- Turns the rotation of a Tr30x6 screw into lift: 100 mm of stroke at up to 150 rpm, greased every 500 hours.
- Heights from the column's shelf, ram lowered. The screw's full thread starts at 34; a 38 mm collar with its top at 24 is the lower stop, to be met 2 mm below the lowest working position.
- The ram's lower face is at 38, with a 42 mm bore 40 mm deep and four M4 threads on a 51 mm circle.
- It runs inside a 66 mm tube and is also the ram's lower guide.
- Push on the ram 6.2 kN while lifting; 6.7 kN, with 1.6 kN sideways on the guide, at full lift; 17 Nm of screw torque to pass on.
- 160 needed each year.

The nut slides on steel in two places, on the thread and in the tube, so it is phosphor bronze. It is turned from bar, with thread, spigot and guide flange cut in one chucking so that they run true to each other.

At 50 mm long it has 42 mm on the full thread when lowered. Seven turns of 254 mm² carry 6,170 N at 3.5 MPa.

The 12 mm flange lies under the ram and pushes it directly, so the four M4 screws hold no lift load. They only pass the torque: 17,000/(4 × 25.5) = 167 N each. Their heads are sunk, and the flange's underside lands flat on the collar.

The flange is 65.9 mm, 0.1 less than the tube. Over its 10.4 mm land, 1.6 kN gives 2.3 MPa. The 41.95 mm spigot centres the ram.

CAD program (build123d, mm):

```python
"""Lift nut. Its flange is the ram's lower guide."""

from math import ceil, cos, radians, sin, tan
from build123d import *

LEAD = 6
THRUST_Z = 3
THRUST_H = 15
BARREL_BORE = 66
SCREW_D = 30
COLLAR_T = 6
RELIEF_L = 10
THREAD_CORE, CREST_PLAY = SCREW_D - LEAD, 0.5  # ISO 2904: D1 = 24; the roots clear the crests, d3 = 23 on the screw and D4 = 31 in the nut
THREAD_ANGLE, THREAD_TIP = 30, 2  # of both grooves; their width at the root leaves 0.14 of end play, within 7H/7e
NUT_Z, NUT_L, NUT_D, NUT_FLANGE, NUT_PCD = 26, 50, 42, 12, 51
RAM_Z = NUT_Z + NUT_FLANGE
CUT, UP = Mode.SUBTRACT, (Align.CENTER, Align.CENTER, Align.MIN)


def circle_of(diameter, count, start=0):
    return [(diameter / 2 * cos(radians(start + k * 360 / count)), diameter / 2 * sin(radians(start + k * 360 / count))) for k in range(count)]


def outline(plane, points, radius=0):
    with BuildSketch(plane) as sketch:
        turn = sum(a[0] * b[1] - a[1] * b[0] for a, b in zip(points, points[1:] + points[:1]))
        Polygon(*(points if turn > 0 else points[::-1]), align=None)
        if radius:
            fillet(sketch.vertices(), radius)
    return sketch.sketch


def rod(diameter, z0, z1, points=((0, 0),), plane=Plane.XY, mode=Mode.ADD):
    with Locations(*[plane.location * Pos(a, b, min(z0, z1)) for a, b in points]):
        Cylinder(diameter / 2, abs(z1 - z0), align=UP, mode=mode)


def turned(*profile, mode=Mode.ADD):
    """Revolves (diameter, z) points about Z."""
    revolve(outline(Plane.XZ, [(d / 2, z) for d, z in profile]), Axis.Z, mode=mode)


THREAD_START = THRUST_Z + THRUST_H + COLLAR_T + RELIEF_L / 2  # in the middle of the relief


def cut_thread(root, mouth, start, turns):
    """The right-hand groove of the Tr30x6 thread, upward from the height start; root and mouth are its diameters."""
    narrow, wide = THREAD_TIP / 2, THREAD_TIP / 2 + abs(mouth - root) / 2 * tan(radians(THREAD_ANGLE / 2))
    with BuildLine(mode=Mode.PRIVATE) as path:
        Helix(LEAD, LEAD, root / 2)
    section = outline(Plane.XZ, [(root / 2, -narrow), (mouth / 2, -wide), (mouth / 2, wide), (root / 2, narrow)])
    groove = sweep(section, path.line, is_frenet=True, mode=Mode.PRIVATE)
    for k in range(turns):
        add(Pos(0, 0, start + k * LEAD) * groove, mode=CUT)


NUT_FIT, NUT_GUIDE, NUT_HOLE, NUT_SCREW_SEAT = NUT_D - 0.05, BARREL_BORE - 0.1, (4.5, 8), 5

top = NUT_Z + NUT_L
with BuildPart() as nut:
    turned((THREAD_CORE, NUT_Z), (NUT_GUIDE - 1.6, NUT_Z), (NUT_GUIDE, NUT_Z + 0.8), (NUT_GUIDE, RAM_Z - 0.8), (NUT_GUIDE - 1.6, RAM_Z), (NUT_FIT, RAM_Z), (NUT_FIT, top - 1),
           (NUT_FIT - 2, top), (THREAD_CORE, top))
    cut_thread(SCREW_D + 2 * CREST_PLAY, THREAD_CORE - 1, THREAD_START - 1.5 * LEAD, ceil(NUT_L / LEAD) + 2)
    rod(NUT_HOLE[0], NUT_Z, RAM_Z, circle_of(NUT_PCD, 4, 45), mode=CUT)
    rod(NUT_HOLE[1], NUT_Z, NUT_Z + NUT_SCREW_SEAT, circle_of(NUT_PCD, 4, 45), mode=CUT)

result = nut.part
```
